Needed: the carrier between a scrubber's squeegee beam and the pin about which the beam rolls, 1,500 a year. All positions are in mm from the pin's axis, at the rear face of its bearing block.

1. The pin is a shoulder screw with an M6 end that screws into this part and is locked by a thin nut behind it. The block's face is 72 wide and reaches from 13 below the axis to 12 above.
2. A fixed 5 mm pin stands out 3 mm from that face, 28.5 to the right of the axis. With it, this part must limit the roll to 2 degrees either way.
3. The beam's flat top lies 16 below the axis. Its hose spigot, 28.6 diameter, rises 30 behind the face.
4. Two M6 hand knobs hold the beam, 28 behind the face and 40 to each side. If the beam snags, it must pull free rearward.
5. Blades press with 60 N at 30 behind the face; drag is 30 N at the floor, 66 below the axis.
6. Constantly wet.

An angle of 3 mm stainless 304, laser-cut and folded once, meets all of this. Its upright leg lies on the bearing block and its flat leg on the beam.

The roll stop is a 7 mm hole round the 5 mm pin. The 1 mm of play at 28.5 mm from the axis gives 2 degrees each way, so no separate stop is needed. The hole for the screw is tapped M6.

Everything that meets the beam is open to the rear. The knobs sit in slots 6.6 mm wide, and a U of 32 mm width clears the hose spigot by 1.7 mm. A snagged beam slides out of its clamps instead of bending the arm, and a cleaner removes it the same way.

At the fold the blades' load and drag make about 3.3 N m. The angle is 100 mm wide, with a section modulus of 150 mm³, so the stress is 22 MPa.

The model, in CadQuery:

```python
"""Rocker. Lets the beam roll with the floor, as far as a pin in a wider hole allows. The knobs sit in open slots, so that the beam pulls free when it snags.
The origin is on the floor under the middle of the scrubber's drive axle, with x to the rear, y to the right and z up; the pin's axis meets the block's rear face at (105, 0, 66)."""

import cadquery as cq

FAR = 600
SHEET = 3
SQUEEGEE_X = 135
ARM_TOP = 53
KNOBS = [(133, -40), (133, 40)]
ROCKER_X = 105
ROCKER_Z = 66
ROCKER_STOP_Y = 28.5
ROCKER_BLOCK = (24.7, 72, 25)


def open_slot(x, y, r):
    """Cutter for a slot that is open to the rear, with its round end centred on (x, y)."""
    start, end = x - r, 200
    return cq.Workplane("XY").center((start + end) / 2, y).slot2D(end - start, 2 * r).extrude(60)


# Sheet with a square bend of one thickness inside radius
top = ARM_TOP + ROCKER_BLOCK[2]
inside = (ROCKER_X + SHEET, ARM_TOP)
outside = (ROCKER_X, ARM_TOP - SHEET)
result = (
    cq.Workplane("XZ")
    .polyline([outside, (146, outside[1]), (146, ARM_TOP), inside, (inside[0], top), (ROCKER_X, top)])
    .close()
    .extrude(50, both=True)
    .edges(cq.selectors.NearestToPointSelector((inside[0], 0, inside[1])))
    .fillet(SHEET)
    .edges(cq.selectors.NearestToPointSelector((outside[0], 0, outside[1])))
    .fillet(2 * SHEET)
)

result = result.cut(open_slot(SQUEEGEE_X, 0, 16))
for x, y in KNOBS:
    result = result.cut(open_slot(x, y, 3.3))

result = result.cut(cq.Workplane("YZ").center(0, ROCKER_Z).circle(6 / 2).extrude(FAR))
result = result.cut(cq.Workplane("YZ").center(ROCKER_STOP_Y, ROCKER_Z).circle(7 / 2).extrude(FAR))
```
